A gloved operator turns this knob to move a cutting torch sideways, about four turns from end to end.
- It sits on an 8 mm shaft that ends 11 mm beyond a spring washer. Take the washer's outer face as the datum.
- The shaft has a flat 3.5 mm from its axis, 6 mm long and centred 3.5 from the datum.
- The washer is 16 mm across and must be kept pressed against a 17 mm bush behind it, so that the setting does not creep.
- Torque: up to 0.8 N m.
- Heat from the cut, dust and spatter; the knob must come off with a hand tool.
- One per machine, 2,000 a year.

At 0.8 N m a small knob tires the hand. With a diameter of 51 the rim force is 0.8/0.0255 = 31 N, shared between fingers and thumb. Ten shallow flutes, 1.5 deep, keep a glove from slipping.

Zinc die casting forms the flutes and a hollow head in one shot, and zinc stands warmth better than a common plastic would. The head is cored from behind, which leaves a face 2.5 thick and a rim of about 2 at the flutes, so that sections stay even.

A 16 mm hub stands 10 mm out behind the head. It matches the washer it presses on, and leaves the M4 set screw, 3.5 from the hub's end, open to a key. The hole is cored to 2.5 short of the face, which stays closed, and reamed to 8 over 11.5 mm, just past the shaft's end. Chrome plating finishes it.

The part in CadQuery (millimetres):

```python
"""Feed knob."""

from math import acos, cos, degrees, radians, sin, tan
import cadquery as cq

POINT = 140  # points of carbide drills
LEAD_IN = 0.4

d, flutes, neck, height, hub, bore = 51, 10, 10, 22, 16, 8
r = d / 2


def polar(radius, angle):
    return radius * cos(radians(angle)), radius * sin(radians(angle))


def spun(points):
    """A solid of revolution about Z, from (diameter, z) corners; the outline is closed on the axis."""
    points = [(0, points[0][1]), *points, (0, points[-1][1])]
    outline = [(w / 2, z) for k, (w, z) in enumerate(points) if (w, z) != points[k - 1]]
    return cq.Workplane("XZ").polyline(outline).close().revolve(360, (0, 0), (0, 1))


def boss(z, d, length, draft=0):
    """A round boss that is d across at z, and narrows by draft upwards."""
    return spun([(d, z), (d - 2 * length * tan(radians(draft)), z + length)])


# The rim: a circle with round flutes of radius r / 2
step = 360 / flutes
flute_at = r * 1.44
land = step / 2 - degrees(acos((r**2 + flute_at**2 - (r / 2) ** 2) / (2 * r * flute_at)))
rim = cq.Workplane("XY").moveTo(*polar(r, -land))
for k in range(flutes):
    rim = rim.threePointArc(polar(r, k * step), polar(r, k * step + land))
    rim = rim.threePointArc(polar(flute_at - r / 2, (k + 0.5) * step), polar(r, (k + 1) * step - land))
rim = rim.close().val()

# A hollow head on a hub, parted at the head's lower rim
rows = (
    (neck, 0),
    (height - 2, (height - 2 - neck) * tan(radians(1))),
    (height - 0.6, 0.9),
    (height, 2.2),
)
head = cq.Solid.makeLoft(
    [rim.scale(1 - inset / r).translate(cq.Vector(0, 0, z)) for z, inset in rows], True
)
roof = height - 2.5
casting = (
    cq.Workplane(obj=head)
    .cut(boss(neck, d * 0.94 - 4, roof - neck, 2))
    .union(boss(0, hub, height - 1, -0.8))
)

# The sharp concave edges of the casting, round the roof of the hollow
casting = casting.edges().filter(lambda e: abs(e.Center().z - roof) < 0.01).fillet(0.6)

# The room of the die's core pin
core = bore - 0.8
casting = casting.cut(
    spun([(core, -0.01), (core, 0), (core - 2 * roof * tan(radians(1)), roof)])
)

# Reamed bore, with its lead-in and the drilled hole under the reamer
depth = 11.5
drill = bore - 0.2
reamed = spun([
    (bore + 2 * LEAD_IN, -3),
    (bore + 2 * LEAD_IN, 0),
    (bore, LEAD_IN),
    (bore, depth),
    (drill, depth),
    (drill, depth + 1),
    (0, depth + 1 + drill / 2 / tan(radians(POINT / 2))),
])

# M4 cross hole through one wall of the hub, into the bore
tapped = cq.Workplane("XZ", origin=(0, hub / 2 + 3, 3.5)).circle(4 / 2).extrude(3 + 6)

result = casting.cut(reamed).cut(tapped)
```
